Behind a round opening in the controller's front sits an RJ45 socket for setting parameters. Its closure is opened now and then, by hand or with a screwdriver, and must keep IP65 when shut. About 1 N m should tighten it.

Everything is measured from the opening's axis and its front rim.

- The opening has an M30 x 1.5 thread, 7.5 deep. At its mouth a recess 32.6 across and 0.78 deep holds an O-ring of 30 x 1. The rim round it is 35.6 across.
- The socket's top lies 8.6 behind the rim.
- An elastic tether ring must stay on the closure and let it turn: 30.8 inside, 33.7 outside, lying 1.2 to 2.1 in front of the rim. It can be stretched on from the thread's end.
- A guard rib stands 20.9 to the left and rises 26.

It lives at -10 to 40 °C on a conveyor. Yearly need: 10,000.

A flat collar, 34.5 across, lands on the opening's rim and closes the O-ring's recess. The 1 mm cord is then squeezed to 0.78, or 22%, however hard the cap is tightened.

The thread is M30 x 1.5 and ends 7.5 behind the rim, 1.1 short of the socket. A groove 30.5 across, from 1.1 to 2.2 in front of the rim, gives the tether's ring 0.1 above and below, so the cap turns while the ring stays still.

For the hand there is a waisted bar, 30.6 long, standing 14 in front of the rim. At 1 N m that takes a couple of 1 / 0.0306 = 33 N. A slot 1.7 wide and 18 long takes a screwdriver, and also keeps the bar from being a thick lump of plastic.

The cap is injection moulded in PC V0. It is hollow from behind, about 26 across, which leaves 1.9 to the thread's crests. Two jaws in the mould form thread and groove.

CAD program (FreeCAD, mm):

```python
"""Service cap."""

import math

import FreeCAD as App
import Part
from FreeCAD import Vector

CAP, CAP_HEIGHT, CAP_GRIP_TOP = 34.5, 4.5, 14
CAP_THREAD = 30
CAP_THREAD_LENGTH = 7.5
CAP_BORE = 25.5
CAP_GROOVE, CAP_GROOVE_Z = 30.5, (1.1, 2.2)  # for the tether's ring
Z = Vector(0, 0, 1)


def edges_at(shape, z):
    return [e for e in shape.Edges if abs(e.CenterOfMass.z - z) < 0.01]


def tapered_grip(points, height, taper):
    """Solid on a counter-clockwise outline, its sides leaning inwards, with conical inner corners."""
    inset = height * math.tan(math.radians(taper))
    up = Z * height
    count = len(points)
    normals = [Z.cross(points[(i + 1) % count] - points[i]).normalize() for i in range(count)]

    faces = [Part.Face(Part.makePolygon(points + [points[0]]))]
    tops = []  # where each corner's two sides end at the top
    arcs = {}
    for i, p in enumerate(points):
        before, after = normals[i - 1], normals[i]
        if before.cross(after).z > 0:
            top = p + (before + after) * (inset / (1 + before.dot(after))) + up
            tops.append((top, top))
        else:
            start = p + before * inset + up
            end = p + after * inset + up
            middle = p + (before + after).normalize() * inset + up
            tops.append((start, end))
            arcs[i] = Part.Arc(start, middle, end).toShape()
            angle = math.degrees(before.getAngle(after))
            faces.append(Part.LineSegment(p, start).toShape().revolve(p, Vector(0, 0, -1), angle))

    rim = []
    for i in range(count):
        j = (i + 1) % count
        start, end = tops[i][1], tops[j][0]
        faces.append(Part.Face(Part.makePolygon([points[i], points[j], end, start, points[i]])))
        if i in arcs:
            rim.append(arcs[i])
        rim.append(Part.LineSegment(start, end).toShape())
    faces.append(Part.Face(Part.Wire(rim)))

    shell = Part.makeShell(faces)
    shell.sewShape()
    return Part.makeSolid(shell)


def slot(width, length, y=0):
    """Rectangular slot from the grip's top, narrowing by 1 degree a side."""
    depth = CAP_GRIP_TOP - CAP_HEIGHT - 1
    wires = []
    for d in (0, depth):
        inset = d * math.tan(math.radians(1))
        a, b, z = width / 2 - inset, length / 2 - inset, CAP_GRIP_TOP - d
        wires.append(Part.makePolygon([
            Vector(-a, y - b, z), Vector(a, y - b, z), Vector(a, y + b, z),
            Vector(-a, y + b, z), Vector(-a, y - b, z),
        ]))
    return Part.makeLoft(wires, True, True)


cap = Part.makeCone(CAP / 2, CAP / 2 - 0.15, CAP_HEIGHT)
cap = cap.makeFillet(1, edges_at(cap, CAP_HEIGHT))
thread = Part.makeCylinder(CAP_THREAD / 2, CAP_THREAD_LENGTH, Vector(0, 0, -CAP_THREAD_LENGTH))
thread = thread.makeChamfer(0.6, edges_at(thread, -CAP_THREAD_LENGTH))
cap = cap.fuse(thread).removeSplitter()

groove_base = Vector(0, 0, CAP_GROOVE_Z[0])
groove_width = CAP_GROOVE_Z[1] - CAP_GROOVE_Z[0]
groove = Part.makeCylinder(CAP / 2, groove_width, groove_base)
groove = groove.cut(Part.makeCylinder(CAP_GROOVE / 2, groove_width, groove_base))
cap = cap.cut(groove)

bore_depth = CAP_THREAD_LENGTH + CAP_GROOVE_Z[1]
bore_radius = CAP_BORE / 2 + 0.4
bore = Part.makeCone(
    bore_radius,
    bore_radius - bore_depth * math.tan(math.radians(0.5)),
    bore_depth,
    Vector(0, 0, -CAP_THREAD_LENGTH),
)
bore = bore.makeFillet(1, edges_at(bore, CAP_GROOVE_Z[1]))
cap = cap.cut(bore)

# Waisted cross grip, slotted for a screwdriver
half = [(3.4, -15.3), (2.5, -2.4), (5.2, -2.4), (5.2, 2.4), (2.5, 2.4), (3.4, 15.3)]
outline = [Vector(x, y, CAP_HEIGHT) for x, y in half]
outline += [Vector(-x, y, CAP_HEIGHT) for x, y in reversed(half)]
cap = cap.fuse(tapered_grip(outline, CAP_GRIP_TOP - CAP_HEIGHT, 1.5)).removeSplitter()
cross = slot(1.7, 18).fuse(slot(7, 1.7)).removeSplitter()
cap = cap.cut(cross).cut(slot(2, 3.2, -12)).cut(slot(2, 3.2, 12))

result = cap.removeSplitter()
Part.show(result)
```
